- Backs a 20 mm load deck at the end of a transport vehicle, between an inner web and the end wall, 498 mm apart.
- A stand's foot, 200 mm square and loaded with 368 kN, may rest anywhere along a line 45 mm beside the rib.
- Datum: the inner web's face, at the deck's underside.
- A bundle of lamp, button and scanner leads crosses the rib 245 mm from the web and 65 mm below the deck. It needs a bushing for a 100 mm hole.
- A wheel is brought in below for changing; keep clear from 350 mm under the deck.
- It is fixed to deck, web and wall for good.
- Yearly need: 48, left and right, front and rear.

The lead hole sits almost at mid-span, exactly where a foot bends the rib most. That sets the depth. The rib is 180 mm deep and 25 mm thick, which leaves 65 mm of steel under the hole and 15 mm above it, where the deck takes over as upper flange.

Taken as freely supported, with 250 mm of deck working along, the foot gives 36.6 kNm and about 180 MPa at the lower edge under the hole. Local bending round the hole comes on top and is to be tested under load.

S355 plate is laser-cut, hole included, so nothing is machined. All four ribs are the same piece, although the leads cross only at the rear. One drawing is worth two unused holes. The rib is welded along the deck and at both ends.

The part in CadQuery (millimetres):

```python
"""End rib. Spans an end bay, from the inner web to the end wall; at the rear, the leads of lamps, stop buttons and scanners pass its hole.
x runs from the vehicle's middle toward its end and y up from the floor; the brief's datum, the web's face at the deck's underside, is at x = 3475, y = 645."""

import cadquery as cq

LENGTH = 8000
HEIGHT = 670
MAT_T, DECK_T = 5, 20
DECK_Z = HEIGHT - MAT_T - DECK_T  # the deck's underside
WALL_T = 12
WALL_INSET = 15
END_Y = LENGTH / 2 - WALL_INSET
ROW_PITCH = 1900
ROWS = [ROW_PITCH * k for k in (-1.5, -0.5, 0.5, 1.5)]
WELL = 610
WEB_T = 15
RIB_T = 25
DEEP_RIB_Z = DECK_Z - 180
LANE_Z = 580
GROMMET_D = 100
END_LANE_Y = 3720


def upright(start, end, low, high=DECK_Z):
    """The outline of a plate that stands on edge; its y is the height above the floor."""
    return cq.Workplane("XY").moveTo(start, low).rect(end - start, high - low, centered=False)


rib = (
    upright(ROWS[-1] + WELL + WEB_T, END_Y - WALL_T, DEEP_RIB_Z)
    .moveTo(END_LANE_Y, LANE_Z)
    .circle(GROMMET_D / 2)
    .extrude(RIB_T)
)

result = rib
```
